At the front of a quadcopter, the camera hangs between two side pieces. This is the left one.

Datum: centre of the floor plate's upper face; +X left, −Y forward, Z up.
- A post, 5 mm across and 30 mm tall, stands at (16, −109). The cheek slides over it from above.
- Floor and deck plates, at z = 0 and z = 30, end at y = −113.5.
- Camera: side face at x = 9.5, M2 thread at (y −115.5, z 16). It tilts from level to 30° up and is held by friction. The lens is 14.6 mm across and reaches 18 mm from the pivot.
- Beeper: same side face, M2 thread at (y −92, z 16).
- Each M2 × 6 screw has a 5 mm spring washer, 0.5 mm thick.
- The lens must not be first to hit an obstacle.
- 400 a year.

A curved side plate with a sleeve would need its own mould, which 400 a year hardly repays. I print it in PA12 powder, upright so that the sleeve's bore comes out round.

The plate is 3.9 mm thick, with its inner face 0.1 mm from the camera. It swells to x = 20.5 round the post, and the 5.5 mm bore gives 0.25 mm all round. The full bay height between the plates keeps it from lifting or dropping.

Each screw has a 5.3 mm counterbore down to x = 11.2. That leaves 1.6 mm of plastic under the spring washer, and the M2 × 6 screw reaches 3.8 mm into the camera.

Ahead of the plates the cheek runs on past the lens, staying about 2.5 mm in front of it at level and at full tilt. There it also rises to 39 mm, in front of the deck's edge.

The part in CadQuery (millimetres):

```python
"""Left cheek."""

import cadquery as cq

TOP_T = 2
BAY_H = 30
BODY_L = 227
BODY_R = 4.5
POST_X = 16
POST_END_Y = 109
M2_HOLE = 2.2
PRINT_PLAY, PRINT_HOLE = 0.3, 0.2  # beside a printed face; added to a printed hole
ROOF_H = BAY_H + TOP_T
CHEEK_IN, CHEEK_OUT, SLEEVE_BORE = 9.6, 13.5, 5.5
NOSE_H = 42
EAR_T = 4
RAMP = [(-78.5, ROOF_H + 0.8), (-91.5, NOSE_H)]
SHOULDER_H, CHEEK_STEP = 39, -BODY_L / 2 - PRINT_PLAY
CHEEK = [(-138.5, -1, 0), (-140, 8, 8), (-134, 30.5, 7), (CHEEK_STEP, SHOULDER_H, 0), (CHEEK_STEP, BAY_H, 0),
         (RAMP[0][0], BAY_H, 0), (-86.5, 0, 0), (-114, 0, 0), (-117, -1, 0)]  # y, z, radius
BLEND_FRONT, BLEND_REAR, BLEND_R = -118, -101.5, 8
CAMERA_Y = -115.5
CAMERA_H = 16
BEEPER_Y = -92
SIDE_SEAT_X = 11.2
SIDE_BORE = 5.3


def outline(corners):
    """A face through corners (x, y, radius); radius 0 leaves a corner sharp."""
    points = [(x, y) for x, y, _ in corners]
    face = cq.Sketch().polygon(points + points[:1])
    for x, y, radius in corners:
        if radius:
            face = face.reset().vertices(cq.selectors.NearestToPointSelector((x, y, 0))).fillet(radius)
    return face.reset()


rim = POST_X + BODY_R

# it swells round its standoff
cheek = (
    cq.Workplane("XY", origin=(0, 0, CHEEK[0][1]))
    .placeSketch(outline([(CHEEK_IN, -BODY_L, 0), (CHEEK_OUT, -BODY_L, 0), (CHEEK_OUT, BLEND_FRONT, BLEND_R),
                          (rim, -POST_END_Y - 2.5, BODY_R), (rim, -POST_END_Y + 2.5, BODY_R),
                          (CHEEK_OUT, BLEND_REAR, BLEND_R), (CHEEK_OUT, 0, 0), (CHEEK_IN, 0, 0)]))
    .extrude(2 * NOSE_H)
)
cheek = cheek.intersect(cq.Workplane("YZ").placeSketch(outline(CHEEK)).extrude(rim + 1))

# its shoulder slopes down toward the outer side
cheek = cheek.cut(
    cq.Workplane("XZ")
    .polyline([(CHEEK_OUT, SHOULDER_H + 0.5), (rim, ROOF_H + EAR_T - 1), (rim, NOSE_H), (CHEEK_OUT, NOSE_H)])
    .close()
    .extrude(BODY_L)
)

cheek = cheek.cut(
    cq.Workplane("XY").center(POST_X, -POST_END_Y).circle(SLEEVE_BORE / 2).extrude(BAY_H)
)

cheek = (
    cheek.copyWorkplane(cq.Workplane("YZ", origin=(rim, 0, 0)))
    .pushPoints([(CAMERA_Y, CAMERA_H), (BEEPER_Y, CAMERA_H)])
    .cboreHole(M2_HOLE + PRINT_HOLE, SIDE_BORE, rim - SIDE_SEAT_X, rim)
)

result = cheek
```
